Design the piece that ties a toothed belt to the steel strap carrying a sliding door. There are four in each robot, 8,000 a year.

The belt is HTD 3M: 3 mm pitch, 9 mm wide, 0.8 mm from pitch line to back, teeth 1.15 mm high. It is endless and must not be cut. It runs parallel to the strap's flat face, edge-on to it, with its near edge 1.9 mm from that face.

Datum: the belt's pitch line at the strap's face. The strap is 2 mm thick and has two 3.4 mm holes, 7.5 mm to either side of the belt. A fixed plate lies 13 mm from the strap's face, and a rail carriage begins 15 mm to one side. On that side the piece passes over a screw head, 7.6 mm across, that stands 2.2 mm proud of the plate; its middle is 8.5 mm from the pitch line at one door and 10.5 mm at the other.

The drive pulls with up to 50 N, and one belt may take it all. The piece travels 295 mm up and down with the door, indoors and without grease.

An endless belt has to enter sideways, so the grip is a block with a toothed slot, open on the side away from the strap. The belt is pushed in edge first and rests near the 1.8 mm base.

Nine belt teeth mesh, but the two end grooves run out through the block's ends at their full depth, so eight carry the pull either way. At 50 N each carries 6.3 N on about 9 mm² of flank, or 0.7 MPa, which acetal holds easily. An outer flank on either end groove would be only a sliver, at most 0.45 mm thick and running out to nothing, which wouldn't mould soundly and might break off. The slot has about 0.1 mm of play at each flank, so the door can shift by about 0.2 mm when the pull reverses, which does it no harm. Walls of about 2 mm on either side keep it from spreading.

The block and its bosses are 9.6 mm high and leave 3.4 mm to the fixed plate, but only 1.2 mm to the screw head that one boss passes over. Its base is 22 mm wide, so it stays 4 mm clear of the carriage.

Two bosses take 2.9 mm thread-forming screws through the strap, so the part needs no inserts. A thin rib joins them to the block. With teeth this fine and 8,000 a year, moulding is the clear choice.

The model, in FreeCAD:

```python
"""Belt grip. Lies on the carrier at z = 0; the belt runs along y with its teeth toward +x."""

import math
import FreeCAD as App
import Part
from FreeCAD import Vector

BOTH = (1, -1)
RIB = 1.6
DRAFT = 0.6
BELT_PITCH = 3
BELT_BACK, BELT_LAND, BELT_TOOTH = 0.8, 0.38, 1.15
GRIP_SCREWS = 15
GRIP_L = 27


def rise(length, angle=DRAFT):
    return length * math.tan(math.radians(angle))


def boss(d, length, taper=1):
    """A drafted post, d across at z = 0 and wider below."""
    return Part.makeCone(d / 2 + rise(length, taper), d / 2, length, Vector(0, 0, -length))


def pilot(depth, d=2.45, taper=DRAFT):
    """A cored hole below z = 0; as it stands, for a 2.9 thread-forming screw."""
    return boss(d, depth, -taper)


def drafted(points, height, taper=1):
    """A drafted block on a counterclockwise, square-cornered outline; its inner corners are conical."""
    up = Vector(0, 0, height)
    following = points[1:] + points[:1]
    inward = [Vector(0, 0, 1).cross((q - p).normalize()) * rise(height, taper)
              for p, q in zip(points, following)]
    faces = [Part.Face(Part.makePolygon(points + points[:1]))]
    arrive, leave, arcs = [], [], []
    for i, p in enumerate(points):
        before, after = inward[i - 1], inward[i]
        if before.cross(after).z > 0:
            arrive.append(p + up + before + after)
            leave.append(p + up + before + after)
            arcs.append(None)
        else:
            arrive.append(p + up + before)
            leave.append(p + up + after)
            middle = p + up + (before + after) * math.sqrt(0.5)
            arcs.append(Part.Arc(arrive[i], middle, leave[i]).toShape())
            faces.append(Part.makeLine(p, leave[i]).revolve(p, Vector(0, 0, 1), 90))
    rim = []
    for i, p in enumerate(points):
        j = (i + 1) % len(points)
        faces.append(Part.Face(Part.makePolygon([p, points[j], arrive[j], leave[i], p])))
        if arcs[i]:
            rim.append(arcs[i])
        rim.append(Part.makeLine(leave[i], arrive[j]))
    faces.append(Part.Face(Part.Wire(rim)))
    return Part.makeSolid(Part.makeShell(faces))


GRIP_BASE, GRIP_H = 1.8, 9.6

land, root = BELT_LAND + 0.05, BELT_LAND + BELT_TOOTH + 0.1
teeth = [(x, k * BELT_PITCH + y) for k in range(-4, 5) for x, y in ((land, -1.1), (root, -0.55), (root, 0.55), (land, 1.1))]

width = GRIP_SCREWS + 7
base = Part.makeBox(width, GRIP_L, GRIP_BASE, Vector(-width / 2, -GRIP_L / 2, 0))
base = base.makeFillet(3, [e for e in base.Edges if e.BoundBox.ZLength > GRIP_BASE / 2])

# the belt block and the rib that ties it to the screw bosses
left, right, end = 0.2 - 6.6 / 2, 0.2 + 6.6 / 2, (GRIP_L - 1) / 2
tip, side = GRIP_SCREWS / 2, RIB / 2
outline = [
    (left, -end), (right, -end), (right, -side), (tip, -side), (tip, side), (right, side),
    (right, end), (left, end), (left, side), (-tip, side), (-tip, -side), (left, -side),
]
block = drafted([Vector(x, y, GRIP_BASE) for x, y in outline], GRIP_H - GRIP_BASE)

screws = [Vector(s * GRIP_SCREWS / 2, 0, GRIP_H) for s in BOTH]
grip = base.fuse([block] + [boss(6, GRIP_H - GRIP_BASE).translated(p) for p in screws]).removeSplitter()
for p in screws:
    grip = grip.cut(pilot(GRIP_H).translated(p))

# the end grooves have no outer flanks: they run out through the block's ends
belt = [(-BELT_BACK, GRIP_L), (-BELT_BACK, -GRIP_L), (root, -GRIP_L), *teeth[2:-2], (root, GRIP_L)]
belt = [Vector(x, y, GRIP_BASE) for x, y in belt]
slot = Part.Face(Part.makePolygon(belt + belt[:1])).extrude(Vector(0, 0, GRIP_H))
grip = grip.cut(slot).removeSplitter()

result = grip
Part.show(result)
```
